- Shelf on the rear deck of a cart. It holds a teach pendant (1.4 kg, 164 x 296 mm) with its lead and small tools, and is the floor of the rail by which the cart is pushed.
- Deck: flat steel, 366 wide. M4 nuts at x = ±110 from the middle, in two rows 368 apart; the rear row is 22 ahead of the cabinet's rear face.
- Rail: upright 6 mm aluminium walls, joined to the shelf along both sides and the rear. Hands grip them from outside and inside, so they must stand clear of the cabinet.
- Push: up to 200 N, 98 mm above the shelf.
- Room: 450 wide, 500 long.
- Indoors. 60 a year.

The rail walls are aluminium and have to be welded on, so the shelf is aluminium too: 5052, which welds well and needs no heat treatment. At 3 mm thick it weighs 1.6 kg; steel would weigh 4.7.

It is a flat laser-cut blank, 412 x 483 mm. With 6 mm walls on its edges, the inner faces stand 17 mm outside the cabinet on each side, and 52 mm behind it, which leaves room for fingers where the cart is pushed.

Four 4.5 mm holes match the nuts in the deck. The push tries to tip the shelf: 200 N × 101 mm over the 368 mm between rows gives 55 N on a pair of screws, so four M4 are plenty. I fold no edges, since the welded walls stiffen three sides and the deck supports the middle.

The part in build123d (millimetres):

```python
"""Tray. x is measured from the cart's middle, y rearward from its front, z up from the floor. The cabinet's rear face is at y = 970, the deck's top at z = 662."""

from functools import cache
from typing import NamedTuple
from build123d import *

PITCH = {2: 0.4, 3: 0.5, 4: 0.7, 5: 0.8, 6: 1, 8: 1.25, 10: 1.5, 12: 1}  # M12 has the fine pitch
TAP_DRILL = {2: 1.6, 3: 2.5, 4: 3.3, 5: 4.2, 6: 5, 8: 6.8, 10: 8.5, 12: 11}
CLEAR = {2: 2.4, 3: 3.4, 4: 4.5, 5: 5.5, 6: 6.6, 8: 9, 10: 11}
COUNTERBORE = {3: 6, 4: 8, 5: 9.5, 6: 11}
DECK_Z = 662
TRAY_HALF = 206
TRAY_Y = (545, 1028)
TRAY_T = 3
TRAY_SCREWS = [(x, y) for x in (-110, 110) for y in (580, 948)]


def top(z):
    return Plane.XY.offset(z)


def outline(points, plane=Plane.XY):
    """A closed sketch through (u, v) or (u, v, corner radius)."""
    with BuildSketch() as sketch:
        Polygon(*[p[:2] for p in points], align=None)
        for p in points:
            if len(p) > 2:
                fillet(sketch.vertices().sort_by_distance((*p[:2], 0))[0], p[2])
    face = sketch.face()
    return plane * (face if face.normal_at().Z > 0 else -face)


def window(u0, u1, v0, v1, r=0):
    return [(u, v, r) if r else (u, v) for u, v in ((u0, v0), (u1, v0), (u1, v1), (u0, v1))]


def block(x0, x1, y0, y1, z0, z1, r=0, mode=Mode.ADD):
    extrude(outline(window(x0, x1, y0, y1, r), top(z0)), z1 - z0, mode=mode)


class Holes(NamedTuple):
    """Like holes that enter a face. d: the drill, reamer or thread; depth: of the full diameter or thread."""
    face: Plane
    points: list
    d: float
    depth: float
    kind: str = "drill"  # or "tap", "ream"
    blind: bool = False
    counterbore: tuple = ()
    countersink: float = 0

    drill_d = property(lambda h: {"drill": h.d, "ream": round(h.d - 0.2, 1), "tap": TAP_DRILL.get(h.d)}[h.kind])
    drill_depth = property(lambda h: h.depth + h.blind * {"drill": 0, "ream": 1, "tap": 2.5 * PITCH.get(h.d, 0)}[h.kind])


def cleared(face, points, m, depth, sunk=False):
    return Holes(face, points, CLEAR[m], depth, counterbore=(COUNTERBORE[m], m + 0.5) if sunk else ())


def bore(*groups):
    for h in groups:
        r, core = h.d / 2, h.drill_d / 2
        mouth = [(r, 0)]
        if h.counterbore:
            mouth = [(h.counterbore[0] / 2, 0), (h.counterbore[0] / 2, -h.counterbore[1]), (r, -h.counterbore[1])]
        if h.countersink:
            mouth = [(h.countersink / 2, 0), (r, r - h.countersink / 2)]
        end = [(core, -h.depth), (core, -h.drill_depth)] if h.blind and h.kind != "drill" else []
        section = outline([(0, 0), *mouth, (r, -h.depth), *end, (0, -h.drill_depth - 0.6 * core * h.blind)], Plane.XZ)
        tool = Solid.revolve(section, 360, Axis.Z)
        with Locations(*[Location(h.face) * Pos(*p) for p in h.points]):
            add(tool, mode=Mode.SUBTRACT)


@cache
def make_tray():
    with BuildPart() as tray:
        block(-TRAY_HALF, TRAY_HALF, *TRAY_Y, DECK_Z, DECK_Z + TRAY_T, 1)
        bore(cleared(top(DECK_Z + TRAY_T), TRAY_SCREWS, 4, TRAY_T))
    return tray.part


result = make_tray()
```
